Under the rider's feet, a power wheelchair has a plastic footrest between its front wheels. This part frames the footrest and carries it ahead of and behind the front axle.

Positions are from the axle's middle, x rearward, y sideways:
- It sits on the flat top of a steel axle beam, 35 mm wide.
- The footrest is 236 mm wide and reaches back to x = 143. Its rear corners are cut off. Its wider front lip begins at x = −117. Beyond y = ±108 the lip is undercut, and its underside lies at least 13 mm above the beam's top.
- Two flat steel strips under the footrest, at x = −90 and 80, hang from this part.
- Wheel guards begin at y = ±142.
- 28 mm frame tubes pass outside, their centres running from (200, ±93) to (100, ±165).

Someone may stand on the front strip with 1,000 N. Splashes; 20 a year.

One bent tube can follow the footrest on three sides. The front stays open, because the lip stands 7 mm ahead of the ends at x = −110. It screens only their top 7 mm, though, and splashes would get in below it and rust the tube from inside. So each end gets a plastic plug for 20 × 20 × 1.5 mm tube, after painting and before the footrest goes on. A plug's head of up to 4 mm stays 3 mm clear of the lip. Ends at x = −115 would leave only 2 mm for it.

I use 20 × 20 × 1.5 mm square tube in S355. Its flat underside welds squarely to the beam and the strips, which round tube would not. The sides run at y = ±130, which leaves 2 mm to the footrest inside and 2 mm to the wheel guards outside.

Each rear corner is made in two bends of 40 mm radius, about 36° and 54°. The piece between them runs parallel to the frame tube and clears it by only about 0.1 mm. A touch does no harm there, as both belong to the same welded frame.

A person on the front strip loads each side with 500 N, 90 mm ahead of the axle: 45 N m on 600 mm³, or 75 MPa.

CAD program (CadQuery, mm):

```python
"""Deck hoop. The origin lies 600 mm behind the middle of the front axle, at half the tube's height; x runs rearward."""

import cadquery as cq

HOOP, HOOP_WALL, HOOP_BEND = 20, 1.5, 40
HOOP_HALF = [(-710, 130), (-492.6, 130), (-445, 95.7)]  # the ends leave room for plugs behind the footrest's lip
HOOP_PATH = [(x, y, 0) for x, y in HOOP_HALF] + [(x, -y, 0) for x, y in HOOP_HALF[::-1]]


def bent(path, radius, section):
    line = cq.Wire.makePolygon([cq.Vector(*p) for p in path]).fillet(radius)
    return cq.Workplane("YZ", origin=path[0]).placeSketch(section).sweep(line)


def rounded_square(size, radius):
    return cq.Sketch().rect(size, size).vertices().fillet(radius).reset()


def make_deck_hoop():
    outside = bent(HOOP_PATH, HOOP_BEND, rounded_square(HOOP, 1.5 * HOOP_WALL))
    inside = bent(HOOP_PATH, HOOP_BEND, rounded_square(HOOP - 2 * HOOP_WALL, 0.5 * HOOP_WALL))
    return outside.cut(inside)


result = make_deck_hoop()
```
